A pool robot runs on two endless belts, 60,000 a year in all, over tile, liner and concrete, wet and chlorinated.

Each goes round two 100 mm wheels, 265 mm apart on a level line, and a 35 mm idler 45.5 mm ahead of the rear axle and 56.5 above it. The centres are fixed. The axles must stand 56 mm above the floor. Each wheel has 33 cross ribs, 2.8 mm wide with at least 6.3 mm of depth between them.

Across the width, measured outward from the belt's inner edge, each wheel and idler has a plain rim from 23.5 to 26.5 mm that can guide you. Inboard of its rim the idler has a plain drum 25.8 mm across, which leaves 4.6 mm of depth. A wall stands 1.5 mm inboard of that edge. Inside the loop a side cover begins at 31.5 mm. The rear wheel drives at 37 rpm with 45 N of pull, 92 N in a jam. Either way round should fit.

With fixed centres the belt has to provide its own tension. I mould it in TPU of 90 Shore A, 1% shorter than its way of 859 mm, and stretch it on. It must be a polyether grade, since water breaks polyester TPU down. At about 30 MPa, 0.01 × 30 × 35 × 2.7 gives some 28 N in each run. Driving takes about half its pull out of the slack run: the usual 45 N leaves some 6 N there, a jam's 92 N nothing. TPU also relaxes under lasting stretch, which can use up those 6 N. Engagement then rests on the teeth, and I would test it.

Axle height leaves 6 mm outside the wheel: 2.7 of belt and 3.3 of lug. Round the idler the thin belt strains by 1.35/18.9, about 7%. There are 44 grooved lugs and 88 inner teeth, whose stretched pitch of 9.77 mm matches the wheels' ribs.

The teeth are 4.5 mm high and stand in three rows. The rim runs in a 4 mm notch between two rows and guides the belt both ways. A second notch mirrors it, so the belt cannot be fitted wrongly.

The part in CadQuery (millimetres):

```python
"""Track. An endless belt of 90 Shore A at its free length: grooved lugs outside, and inside teeth in whose outer notch the wheels' rims run; the other notch lets it go on either way round. y is 0 at the belt's middle and points outward, so its inner edge lies at y = -17.5; z is 0 at the floor."""

import math
import cadquery as cq

AXLE_X, AXLE_Z = 132.5, 56
WHEEL_R = 50
WHEEL_W = 26.5
IDLER_X, IDLER_Z, IDLER_R = -87, 112.5, 17.5
TRACK_W = 35
TRACK_T = 2.7
LUGS, LUG_H, LUG_FOOT, LUG_TOP, FIRST_LUG = 44, 3.3, 9, 6.4, 15.9
TEETH, TOOTH_H, TOOTH_FOOT, TOOTH_TOP, TOOTH_HALF = 88, 4.5, 4, 2.2, 13
TRACK_FREE = 0.99  # the track's size as moulded: stretched on by 1 %, it has some 30 N in each run


def polar(r, degrees, u=0, v=0):
    return u + r * math.cos(math.radians(degrees)), v + r * math.sin(math.radians(degrees))


def hull_runs(circles):
    """The straight runs round circles (x, z, r), anticlockwise: the angle of each run's outward normal."""
    return [math.degrees(math.atan2(b[1] - a[1], b[0] - a[0]) - math.acos((a[2] - b[2]) / math.dist(a[:2], b[:2]))) for a, b in zip(circles, circles[1:] + circles[:1])]


def belt_line(plane, grow, size=1.0):
    """The track's way round rear wheel, front wheel and idler, grow outside of their rims, drawn on the workplane; at a lesser size it keeps its lower run."""
    low = AXLE_Z - WHEEL_R
    circles = [(x * size, low + (z - low) * size, r * size + grow) for x, z, r in ((-AXLE_X, AXLE_Z, WHEEL_R), (AXLE_X, AXLE_Z, WHEEL_R), (IDLER_X, IDLER_Z, IDLER_R))]
    normals = hull_runs(circles)
    on = lambda c, angle: polar(c[2], angle, *c[:2])
    line = plane.moveTo(*on(circles[0], normals[0]))
    for k, start in enumerate(normals):
        b = circles[(k + 1) % 3]
        wrap = (normals[(k + 1) % 3] - start) % 360
        line = line.lineTo(*on(b, start)).threePointArc(on(b, start + wrap / 2), on(b, start + wrap))
    return line.close()


middle, width = belt_line(cq.Workplane("XZ"), TRACK_T / 2, TRACK_FREE).val(), TRACK_W / 2
length = middle.Length()


def along(s, shape, start, end):
    """The shape (along the belt, outward) at s on the belt's middle line, from y = start to end."""
    t = s % length / length
    at, way = middle.positionAt(t), middle.tangentAt(t)
    plane = cq.Plane(origin=(at.x, start, at.z), xDir=way, normal=(0, 1, 0))
    return cq.Workplane(plane).polyline(shape).close().extrude(end - start).val()


top = TRACK_T / 2 + LUG_H
grooves = [p for u in (1.2, -1.2) for p in ((u + 0.55, top), (u + 0.45, top - 1.1), (u - 0.45, top - 1.1), (u - 0.55, top))]
lug = [(-LUG_FOOT / 2 - 0.3, 0.4), (LUG_FOOT / 2 + 0.3, 0.4), (LUG_TOP / 2, top), *grooves, (-LUG_TOP / 2, top)]
tooth = [(-TOOTH_FOOT / 2 - 0.1, -0.8), (-TOOTH_TOP / 2, -TRACK_T / 2 - TOOTH_H), (TOOTH_TOP / 2, -TRACK_T / 2 - TOOTH_H), (TOOTH_FOOT / 2 + 0.1, -0.8)]
near, far = WHEEL_W - 3.5 - width, WHEEL_W + 0.5 - width  # the notch: 0.5 each side of the rim

belt = belt_line(cq.Workplane("XZ", origin=(0, width, 0)), TRACK_T, TRACK_FREE)
belt = belt_line(belt, 0, TRACK_FREE).extrude(TRACK_W)
lugs = [along(FIRST_LUG + k * length / LUGS, lug, -width, width) for k in range(LUGS)]
teeth = [along(FIRST_LUG + k * length / TEETH, tooth, *row) for k in range(TEETH) for row in ((-TOOTH_HALF, -far), (-near, near), (far, TOOTH_HALF))]

result = belt.union(cq.Workplane().newObject(lugs)).union(cq.Workplane().newObject(teeth))
```
